We need the upright in the middle of each long side of a machine cabinet: two per cabinet, 120 a year.

It stands between a lower and an upper rail, both 40 mm wide, with 340 mm clear between them. The side is 720 mm long inside and takes two doors of 340 mm, so 40 mm is left for the post.

Measured from its lower end, each of the two faces toward the doors carries:
- a corner bracket at each end, 36 mm wide, with an M8 screw 24 mm from the end;
- a magnetic door catch with an M5 screw at 255 mm, which the fitter must be able to shift a little.

The robot on top can press down with 1.05 kN. Indoor use, dusty.

The width and length are given, so the choice is the section. I take 40 x 40 slotted profile in 6063-T6, sawn to 340 mm. Its 8 mm slots take sliding nuts for the four brackets and both catches, so the post has no drilled or tapped holes, and a catch can be moved until its door sits right. A plain tube would need six threads in thin walls and would fix the catches.

Strength doesn't decide anything. The section has about 740 mm² of metal, so 1.05 kN gives 1050/740 = 1.4 MPa. The ends stay plain, because the brackets hold the post to the rails. What matters is a square cut to length: a short post leaves the upper rail unsupported until its brackets slip.

CAD program (build123d, mm):

```python
"""Middle post, upright along z with z = 0 at half its length: the lower end, from which the brief measures, is at z = -170. The doors lie toward +x and -x."""

from functools import cache
from build123d import *

FRAME_Z0, FRAME_Z1 = 105, 605
BAR = 40
SLOT, LIP, SLOT_DEPTH, CORE_BORE = 8.2, 4.3, 12.5, 6.8
POST_L = FRAME_Z1 - FRAME_Z0
MIDDLE_L = POST_L - 4 * BAR
POST_THREAD = 20
ADD, CUT = Mode.ADD, Mode.SUBTRACT


def square_of(x, y=None):
    return [(i * x / 2, j * (y or x) / 2) for i in (-1, 1) for j in (-1, 1)]


def outline(*corners):
    """A sketch through corners (x, y) or (x, y, radius)."""
    points = [c[:2] for c in corners]
    if sum(a[0] * b[1] - a[1] * b[0] for a, b in zip(points, points[1:] + points[:1])) < 0:
        points.reverse()
    with BuildSketch() as shape:
        Polygon(*points, align=None)
        for x, y, *radius in corners:
            if radius and radius[0]:
                fillet(shape.vertices().sort_by_distance((x, y, 0))[0], radius[0])
    return shape.sketch


def rod(d, z0, z1, mode=ADD):
    add(Solid.make_cylinder(d / 2, abs(z1 - z0), Plane((0, 0, min(z0, z1)))), mode=mode)


def bore(d, z0, z1):
    rod(d, z0, z1, CUT)


def slot_section(at, turn):
    half = [(SLOT / 2, -1), (SLOT / 2, LIP), (10, LIP), (10, 8), (5.6, SLOT_DEPTH)]
    return Pos(*at) * Rot(0, 0, turn) * outline(*half, *[(-u, d) for u, d in half[::-1]])


@cache
def profile_section(cells):
    """Profile 40 x 40 or 80 x 40, slot 8, long side along x."""
    w, h = cells * BAR / 2, BAR / 2
    cores = [(BAR * (k - (cells - 1) / 2), 0) for k in range(cells)]
    with BuildSketch() as section:
        add(outline((2 - w, -h), (w - 2, -h), (w, 2 - h), (w, h - 2), (w - 2, h), (2 - w, h), (-w, h - 2), (-w, 2 - h)))
        for at, turn in [((x, -h), 0) for x, _ in cores] + [((x, h), 180) for x, _ in cores] + [((w, 0), 90), ((-w, 0), -90)]:
            add(slot_section(at, turn), mode=CUT)
        with Locations(*cores):
            Circle(CORE_BORE / 2, mode=CUT)
        with Locations(*square_of(2 * w - 10, 2 * h - 10)):
            Rectangle(5, 5, mode=CUT)
        if cells == 2:
            half = [(7.5, -17.5), (7.5, -10.6), (12.5, -5.6), (12.5, 5.6), (7.5, 10.6), (7.5, 17.5)]
            add(outline(*half, *[(-x, y) for x, y in half[::-1]]), mode=CUT)
    return section.sketch


def profile(cells, length, threads=False):
    with BuildPart() as bar:
        extrude(profile_section(cells), length / 2, both=True)
        if threads:
            with Locations(*[(BAR * (k - (cells - 1) / 2), 0) for k in range(cells)]):
                for way in (-1, 1):
                    bore(8, way * length / 2, way * (length / 2 - POST_THREAD))
    return bar.part


@cache
def make_middle_post():
    return profile(1, MIDDLE_L)


result = make_middle_post()
```
